Steel plates in a drone's nose balance a light payload. They hang on a small front frame, which is glued to the thin plastic shells. Two stays, one on each side, must tie that frame back to the nose bulkhead, so that the shells do not carry the plates alone.

With y aft of the wing's leading edge and z above the chord plane:
- front frame: y -476 to -470; nose bulkhead: y -347 to -341. Both are 6 mm plywood and can be cut to suit;
- up to six plates, 4.4 kg in all, centred near y -440, at 3.8 g;
- the plates reach 60 mm either side of the centre line and are lifted out by hand;
- two thin air hoses cross 59 to 83 mm from the centre line, no lower than z 3;
- damp air and petrol vapour;
- 100 a year.

Both neighbours are plywood, so a flat plywood strip glues to them directly and is cut on the laser with no tooling. It is 4 mm thick and varnished.

The strip stands on edge, 30 mm high and 123 mm long between the frames. An 18 mm tenon at each end passes right through its 6 mm frame, which makes 135 mm overall. The shoulders set the distance between the frames during gluing, and the tenons give glue area on all sides.

At 3.8 g the plates weigh 165 N, or 83 N a stay. If the shells gave no help, that would act 93 mm ahead of the nose bulkhead: 7.7 N m. The full section would see 13 MPa, and the tenon alone 36 MPa. The glued shoulders and the shells lower that. The top edge is at z -4, below the air hoses.

CAD program (CadQuery, mm):

```python
"""Trim stay. Tenoned through the trim frame and the nose frame, so that the weights do not hang on the shells alone.

Drawn lying flat: x runs aft from the wing's leading edge, y up from the chord plane, and z through the thickness."""

import cadquery as cq

PLY = 4
THICK = 6
NOSE_FRAME = (-347, THICK)
TRIM_FRAME = (-476, THICK)
TAB = 18
TRIM_STAY_Z = -19
TRIM_STAY_H = 30


def plate(u0, u1, height, thickness):
    """A plate from u0 to u1, centred on the stay's height."""
    return cq.Workplane("XY", origin=(u0, TRIM_STAY_Z, 0)).box(
        u1 - u0, height, thickness, centered=(False, True, False)
    )


body = plate(sum(TRIM_FRAME), NOSE_FRAME[0], TRIM_STAY_H, PLY)

result = body.union(plate(TRIM_FRAME[0], sum(NOSE_FRAME), TAB, PLY))
```
